- Gives one leg of a folding cart handle its bearing.
- The leg is a steel tube, 31.75 mm outside with a 1.2 mm wall. The bearing crosses it at right angles through its centre, which is the datum. The tube's holes will be drilled to suit.
- It turns on the ground 8 mm shoulder of a fixed screw.
- Bracket cheeks stand 16.5 mm to each side of the centre. They guide the leg sideways, and the tube itself should not rub on them.
- Load: 3.1 kN across the axis with the handle upright and pushed hard. Motion: about 94°, by hand, a few times a week.
- The handle is powder coated after welding.
- Needed: two a year.

A thin tube wall would wear oval on an 8 mm pin, so the bearing has to run right through the leg. At 32.6 mm long, the pressure is 3,100 / (8 x 32.6) = 12 MPa, low enough for plain steel at a few slow turns a week.

The length also guides the leg. It leaves 0.2 mm at each cheek and stands 0.4 mm proud of the tube on both sides, so the bush touches the cheeks and the tube does not. The weld must stay below the bush's ends too. Above and below the bush there is only that 0.4 mm for a bead, so it is welded at the leg's front and rear alone, where the round tube falls away and the bush stands 1.7 mm proud.

I saw it from 12.7 mm S235 bar, which welds to the tube, and drill it 8.1 mm for the shoulder. That leaves a 2.3 mm wall. Both mouths have a 0.4 mm chamfer to lead the screw in. Welding can draw the bore in, so the 8.1 mm drill is run through it again afterwards. The bore is masked during coating, because a coat of powder would use up its 0.1 mm of play.

The model, in CadQuery:

```python
"""Pivot bush. It is welded through the leg and turns on the pivot screw's ground shoulder."""

import cadquery as cq

BUSH_D = 12.7
BUSH_L = 32.6
BUSH_BORE = 8.1
LEAD_IN = 0.4

result = (
    cq.Workplane("YZ")
    .circle(BUSH_D / 2)
    .circle(BUSH_BORE / 2)
    .extrude(BUSH_L / 2, both=True)
    .edges(cq.selectors.RadiusNthSelector(0))
    .chamfer(LEAD_IN)
)
```
